Each electric screwdriver in a four-spindle head hangs in a ring above two slotted bars. Two of these parts, 48 mm apart, hold each ring up.

- Datum: top of the bar. The bar is 12 mm thick with a 5.5 mm slot; an M5 screw from below reaches 7 mm above the datum.
- The ring's ears are 13 mm wide; an M4 screw from above reaches 8.5 mm below the ring's underside.
- The driver's chuck ends 31 mm below that underside. Fingers need at least 10 mm between chuck and bar.
- Each driver gives 2 N m of torque and, if jammed, 140 N upward.
- The part must slide along the slot when the pattern changes.
- 1,600 a year.

Finger room sets the length: 31 for the chuck plus at least 10 makes 41 mm. At 47 the gap is 16, and the post is still short enough to be stiff.

Torque puts 2,000/48 = 42 N sideways on each post. Taken as a cantilever, that is 42 × 47/92 = 21 MPa where the M5 thread hollows the foot. A jam adds a pull of only 70 N. C45 bright bar, 10 mm across, carries this easily and stays within the 13 mm ear. Its foot, 9.4 across inside the chamfer, also bridges the 5.5 slot with 1.95 mm each side, so it clamps anywhere along the bar.

With 1,600 a year, the shape is kept to one plain diameter: faced, chamfered 0.3 and tapped at both ends, M4 above and M5 below. Both threads are 12 deep, so neither screw bottoms.

CAD program (CadQuery, mm):

```python
"""Driver post."""

import cadquery as cq

PITCH = {4: 0.7, 5: 0.8}
POST_D, POST_L, POST_THREAD_L = 10, 47, 12
POST_EDGE = 0.3


def tap_drill(d):
    return round(d - PITCH[d] + 0.01, 1)


def tapped(body, face, d, depth):
    """A blind thread, drilled three pitches deeper."""
    return (
        body.faces(face)
        .workplane(origin=(0, 0, 0))
        .cboreHole(tap_drill(d), d, depth, depth + 3 * PITCH[d])
    )


post = cq.Workplane("XY").circle(POST_D / 2).extrude(POST_L).faces("|Z").edges().chamfer(POST_EDGE)
post = tapped(post, ">Z", 4, POST_THREAD_L)
post = tapped(post, "<Z", 5, POST_THREAD_L)

result = post
```
